This is the large wheel of the first roll belt in a SCARA arm: 70 teeth, 3 mm pitch, 3GT profile, for a 9 mm belt that is guided at its other pulley.

The wheel hangs on the lower end of a spindle, drawn up by an M4 end screw against a 14 mm shim. Take the shim's lower face as datum. The spindle is 9.98 mm across, reaches 10 mm below it, and has a 3 x 3 x 10 key standing 1.2 mm proud. The belt runs from 4.5 below to 4.5 above. A bearing housing, 33 mm across, starts 1 mm above the datum, and the arm's floor lies 6 above. A cover leaves 8 mm below, or 11 within 10 mm of the axis and 15 within 8 mm, where the end screw's head and washer go.

Torque peaks at 3.4 N m. 3,000 a year.

The belt's middle lies level with the wheel's seat, while the bearing housing starts only 1 mm above it. So the rim has to reach up round the housing: the wheel is dished, 56 mm across and 5 deep, over a 5 mm web. That keeps the belt's pull close to the bearing.

The rim is 10 mm high, 0.5 more than the belt on each side, and has no flanges, since the belt is guided elsewhere. An 18 mm hub goes 5.5 mm further down, so the bore holds the whole key. There the torque presses with 3,400 / 5 / (1.2 × 10) = 57 MPa, which 6061 stands. The hub ends 0.5 mm beyond the spindle, so the end screw clamps it.

Turning it from drawn toothed bar gives all 70 teeth without cutting any. The bore is reamed, then broached for the key.

The model, in build123d:

```python
"""Spindle pulley. z = 0 is the rim's lower face; the shim's lower face, the datum, is at z = 5."""

import math
from collections import namedtuple
from build123d import *

LEAD_IN = 0.5


def polar(radius, angle, centre=(0, 0)):
    return centre[0] + radius * math.cos(math.radians(angle)), centre[1] + radius * math.sin(math.radians(angle))


Key = namedtuple("Key", "side length depth hub at")  # DIN 6885: how deep in shaft and hub, and its middle from the motor's face or the spindle's end
Servo = namedtuple("Servo", "side length flange pilot pcd screw shaft reach brake key end_screw")
SERVO_100 = Servo(40, 100, 5, 30, 46, 4, 8, 25, 26, Key(3, 14, 1.8, 1.4, 14), 3)
BELT_PITCH = 3
BELT_CORD = 0.38
TOOTH_H = 1.14
TOOTH_R = 0.85
GROOVE_PLAY, GROOVE_LIP = 0.02, 0.4
Stage = namedtuple("Stage", "small large length width z")
ROLL_1 = Stage(20, 70, 315, 9, -8.5)


def pitch_r(teeth):
    return teeth * BELT_PITCH / math.tau


def tip_r(teeth):
    return pitch_r(teeth) - BELT_CORD


def face_width(stage):
    return stage.width + 2 * BELT_PLAY


BELT_PLAY = 0.5
WHEEL_H = face_width(ROLL_1)
WHEEL_WEB = 5
WHEEL_DISH = 56
WHEEL_HUB_D = 18
WHEEL_HUB_H = 5.5
BEARING_BORE = 10
SPINDLE_KEY = SERVO_100.key._replace(length=10, at=4.6)
CUT, ON_AXIS = Mode.SUBTRACT, [(0, 0)]
UP = (Align.CENTER, Align.CENTER, Align.MIN)


def block(length, width, z0, z1, at=ON_AXIS, mode=Mode.ADD):
    with Locations(*[(x, y, z0) for x, y in at]):
        Box(length, width, z1 - z0, align=UP, mode=mode)


def polygon(points):
    """A face through (x, y) or (x, y, corner radius)."""
    if sum(a[0] * b[1] - a[1] * b[0] for a, b in zip(points, [*points[1:], points[0]])) < 0:
        points = points[::-1]
    with BuildSketch() as face:
        Polygon(*[p[:2] for p in points], align=None)
        for x, y, radius in (p for p in points if len(p) == 3):
            fillet(face.vertices().sort_by_distance((x, y, 0))[0], radius)
    return face.sketch


def turned(points, x=0, mode=Mode.ADD, arc=360):
    revolve(Pos(x, 0) * (Plane.XZ * polygon(points)), Axis((x, 0, 0), (0, 0, -1)), arc, mode=mode)


def raised(face, z0, z1, mode=Mode.ADD):
    extrude(Pos(0, 0, z0) * face, z1 - z0, dir=(0, 0, 1), mode=mode)


def toothed(teeth):
    """A pulley's outline: round 3GT grooves with rounded lips."""
    tip, groove, step = tip_r(teeth), TOOTH_R + GROOVE_PLAY, 360 / teeth
    middle, lip = tip - TOOTH_H + TOOTH_R, tip - GROOVE_LIP
    angle = math.degrees(math.acos((middle**2 + lip**2 - (groove + GROOVE_LIP) ** 2) / (2 * middle * lip)))
    centre, land = Vector(polar(lip, angle)), Vector(polar(tip, angle))
    flank = centre + (Vector(middle, 0) - centre).normalized() * GROOVE_LIP
    crown = centre + (flank + land - centre * 2).normalized() * GROOVE_LIP
    rise, fall = ([(p.X, side * p.Y) for p in (flank, crown, land)] for side in (1, -1))
    arcs = [fall[::-1], (fall[0], (middle - groove, 0), rise[0]), rise, (rise[2], polar(tip, step / 2), polar(tip, step - angle))]
    return Face(Wire([Edge.make_three_point_arc(*arc).rotate(Axis.Z, k * step) for k in range(teeth) for arc in arcs]))


def pulley(teeth, profile):
    """What the lathe leaves of a toothed bar; the profile's rim lies clear of the teeth."""
    heights = [z for _, z in profile]
    raised(toothed(teeth), min(heights), max(heights))
    turned(profile, mode=Mode.INTERSECT)


def over_teeth(teeth):
    return tip_r(teeth) + 0.2


def keyway(key, shaft, z0, z1):
    block(shaft / 2 + key.hub, key.side, z0, z1, [((shaft / 2 + key.hub) / 2, 0)], CUT)


def spindle_pulley_profile():
    inside, hub, tip = BEARING_BORE / 2, WHEEL_HUB_D / 2, over_teeth(ROLL_1.large)
    return [(inside, -WHEEL_HUB_H), (hub - LEAD_IN, -WHEEL_HUB_H), (hub, LEAD_IN - WHEEL_HUB_H), (hub, 0), (tip, 0), (tip, WHEEL_H),
            (WHEEL_DISH / 2, WHEEL_H), (WHEEL_DISH / 2, WHEEL_WEB), (inside, WHEEL_WEB)]


with BuildPart() as part:
    pulley(ROLL_1.large, spindle_pulley_profile())
    keyway(SPINDLE_KEY, BEARING_BORE, -WHEEL_HUB_H, WHEEL_WEB)

result = part.part
```
